This rail closes the rear of a packing machine's welded frame at mid-height. A window panel stands above it and clear guard sheets hang below. Distances run from end A.

- It joins two 100 mm square posts that stand 1,550 mm apart; its outer face is flush with theirs.
- A king post, 80 x 60 mm, is welded on top at 670 mm, its centre 57 mm behind the outer face. It brings up to 3 kN down.
- The panel takes M5 screws into the top face at 215, 775 and 1,335 mm, 15 mm behind the outer face.
- The guards take M5 screws into the outer face at 150, 420, 520, 950 and 1,350 mm, 80 mm below the top face.
- Nobody can reach behind the screws once the frame is welded.
- Dry indoor hall, wiped down. 40 a year.

The king post decides the section and the screws decide the wall. I take 100 x 100 x 6 mm S235 tube, which matches the posts and gives a full weld all round.

Treated as simply supported, 3 kN at 670 mm gives 1.14 kN m, or about 18 MPa, and the rail sags about 0.3 mm. Strength would allow a thinner wall. But the screws must hold without nuts, and 6 mm gives an M5 thread seven and a half turns.

The ends are sawn square at 1,550 mm to butt against the posts. Three tapped holes in the top and five in the outer face are drilled in a jig before welding. Powder coating follows welding, so that the joints are covered too.

CAD program (CadQuery, mm):

```python
"""Middle rail rear.

The origin is on the tube's axis at end A, the left end seen from outside the machine. x runs along the rail, the outer face is y = -50 and the top face z = 50.
GUARD_RAIL_SCREWS count from the frame's side, 100 beyond the other end; GUARD_Z and MID_Z, the rail's underside, count from the floor.
"""

import cadquery as cq

WIDTH = 1750
TUBE = 100
WALL = 6
TUBE_R = 8
MID_Z = 1600
BAY_X = WIDTH - 2 * TUBE
PANEL_SCREW_IN = 15
PANEL_SCREWS = (-560, 0, 560)
GUARD_Z = (280, 1620)
GUARD_RAIL_SCREWS = (300, 700, 1130, 1230, 1500)


def holes(d, depth, plane, origin, points):
    """Holes sunk from points on the face that looks along the plane's normal."""
    return cq.Workplane(plane, origin=origin).pushPoints(points).circle(d / 2).extrude(-depth)


def tube(length, w, h, wall, r):
    """Hollow section from 0 to length on the x axis."""
    outside = cq.Workplane("YZ").rect(w, h).extrude(length).edges("|X").fillet(r)
    inside = cq.Workplane("YZ").rect(w - 2 * wall, h - 2 * wall).extrude(length).edges("|X").fillet(r - wall)
    return outside.cut(inside)


def long_middle_rail():
    panel_holes = holes(
        5, WALL, "XY", (0, 0, TUBE / 2),
        [(BAY_X / 2 + x, PANEL_SCREW_IN - TUBE / 2) for x in PANEL_SCREWS],
    )
    return tube(BAY_X, TUBE, TUBE, WALL, TUBE_R).cut(panel_holes)


guard_holes = holes(
    5, WALL, "XZ", (0, -TUBE / 2, 0),
    [(WIDTH - TUBE - x, GUARD_Z[1] - MID_Z - TUBE / 2) for x in GUARD_RAIL_SCREWS],
)

result = long_middle_rail().cut(guard_holes)
```
